Each side of an open wafer carrier has one of these walls, 400 a year in all, holding the edges of 25 level wafers, 150 mm across with a 5.7 mm deep flat, at least 2 mm of edge resting. In mm from the carrier's middle plane (x), its front (y) and the wall's lower end (z), the wafers' axis is at (0,100), slot middles are at z = 20 to 260, every 10, a 70 mm wide blade enters from the front, air leaves at the rear, and x = 105 and y = 210 are the limits. Aluminium plates 280 apart take both ends with M4 screws at (82,30), (82,80), (82,130), (47.5,180) and 4 mm dowels, 8.5 long, at (82,100), (77,10); a lock bar, 24.5 by 16, slides upright at (74.25,48.5); the wall hangs with 90 N, works at 15 to 60 °C, is washed, and must drain static.

Wafer edges and static call for a smooth, dissipative plastic: black acetal, ESD grade, milled from stress-relieved slab. A wall 29 mm thick beside the wafers is too thick to mould well.

Slot bottoms lie at x = 76, 1 mm outside the wafer, and curve round it behind its axis to stop it. Behind the mouth the ribs reach in to x = 66. With the flat to the wall and the play used up, the edge is at 75 − 5.7 − 1 = 68.3, so 2.3 mm still rests. Shelves fall 1 degree toward their tips, and only the rim touches. The rear turns in to x = 40, which clears the blade by 5 mm.

The lock bar's channel is 1 mm clear at its sides and back. The ends have counterbored holes for headed M4 inserts. One dowel hole is round and the other a 5.5 mm slot, since acetal outgrows the plates by about 0.3 mm at 60 °C. Both ends are alike, so the wall turned over fits the other side.

The model, in CadQuery:

```python
"""Side wall. The right wall. Both ends are alike, so turned over it is the left one.

z = 0 is at mid-height, 140 above the wall's lower end.
"""

from math import radians, tan
import cadquery as cq

WAFER = 150  # SEMI M1, with a flat 57.5 long and 5.7 deep
SLOTS, PITCH, SLOT_W = 25, 10, 5
SHELF_SLOPE = 1  # degrees; the ribs thin toward their tips and touch only the wafer's rim
ROOT_X = WAFER / 2 + 1
AXIS_Y = 100  # axis of the wafers
WALL_H, DEPTH = 280, 190
MOUTH_X, NOSE_X, SIDE_X, REAR_X = 69, 84, 95, 40
RIB_X = 66  # behind the mouth, the ribs stand 3 further in, so that they carry a wafer by its flat too
FLARE_Y, TURN_Y, TURN_R, NOSE_CHAMFER = 19, 115, 25, 2.5
LEG_X, BACK_Y, OUTER_R = 55, 130, 10  # outside of the rear
MOUTH, THROAT = (MOUTH_X, 0), (RIB_X, FLARE_Y)
TURN, KNEE = (RIB_X, TURN_Y), (REAR_X, TURN_Y + RIB_X - REAR_X)
INNER = [MOUTH, THROAT, TURN, KNEE, (REAR_X, DEPTH)]
OUTER = [(NOSE_X, 0), (NOSE_X, FLARE_Y), (SIDE_X, FLARE_Y + SIDE_X - NOSE_X),
         (SIDE_X, BACK_Y), (LEG_X, BACK_Y + SIDE_X - LEG_X), (LEG_X, DEPTH)]
LOCK_Y = 48.5
COMB_W = 16
TOOTH_X = 62  # inner face of the lock bar, whose teeth stand proud of the ribs, to stop a wafer close to its seat and too steeply to wedge
TOOTH_H = 14.5
SPINE_T = 10
CHANNEL_GAP = 1
WALL_SCREWS = [(82, 30), (82, 80), (82, 130), (47.5, 180)]
FIXED_DOWEL, GUIDE_DOWEL = (82, AXIS_Y), (77, 10)
GUIDE_SLOT = 5.5
INSERT_D = 6
INSERT_HOLE = 15
INSERT_HEAD_H = 1
INSERT_SEAT = 8.5
DOWEL_D = 4
WALL_HOLE = 10
DOWEL_SLIP = DOWEL_D + 0.05
COMB_T = TOOTH_H + SPINE_T
COMB_X = TOOTH_X + COMB_T / 2
CHANNEL_W = COMB_W + 2 * CHANNEL_GAP


def corners(body, points):
    upright = body.edges("|Z")
    return body.newObject([upright.edges(cq.selectors.NearestToPointSelector((x, y, 0))).val() for x, y in points])


def wafer_slot():
    """The room of one slot's right half. Its bottom curves round the wafer and stops it"""
    flare = ROOT_X * tan(radians(SHELF_SLOPE))
    profile = [(0, -SLOT_W / 2 - flare), (ROOT_X, -SLOT_W / 2), (ROOT_X, SLOT_W / 2), (0, SLOT_W / 2 + flare)]
    return (
        cq.Workplane("XZ")
        .polyline(profile).close().revolve(90, (0, 0, 0), (0, 1, 0))
        .polyline(profile).close().extrude(AXIS_Y)
    )


wall = (
    cq.Workplane("XY", origin=(0, 0, -WALL_H / 2))
    .polyline(OUTER + INNER[::-1]).close()
    .extrude(WALL_H)
)
wall = corners(wall, [OUTER[1], OUTER[4]]).fillet(OUTER_R)
wall = corners(wall, [THROAT, TURN]).fillet(TURN_R)
wall = corners(wall, [MOUTH, OUTER[0]]).chamfer(NOSE_CHAMFER)
wall = wall.cut(
    cq.Workplane("XY")
    .box(COMB_T + 2 * CHANNEL_GAP, CHANNEL_W, WALL_H)
    .translate((COMB_X, LOCK_Y, 0))
)

slot = wafer_slot()
for i in range(SLOTS):
    wall = wall.cut(slot.translate((0, AXIS_Y, (i - (SLOTS - 1) / 2) * PITCH)))

end_holes = (
    cq.Workplane("XY", origin=(0, 0, WALL_H / 2))
    .pushPoints(WALL_SCREWS).circle(INSERT_D / 2).extrude(-INSERT_HOLE)
    .pushPoints(WALL_SCREWS).circle(INSERT_SEAT / 2).extrude(-INSERT_HEAD_H)
    .pushPoints([FIXED_DOWEL]).circle(DOWEL_SLIP / 2).extrude(-WALL_HOLE)
    .pushPoints([GUIDE_DOWEL]).slot2D(GUIDE_SLOT, DOWEL_SLIP, 90).extrude(-WALL_HOLE)
)
wall = wall.cut(end_holes).cut(end_holes.mirror("XY", (0, 0, 0)))

result = wall
```
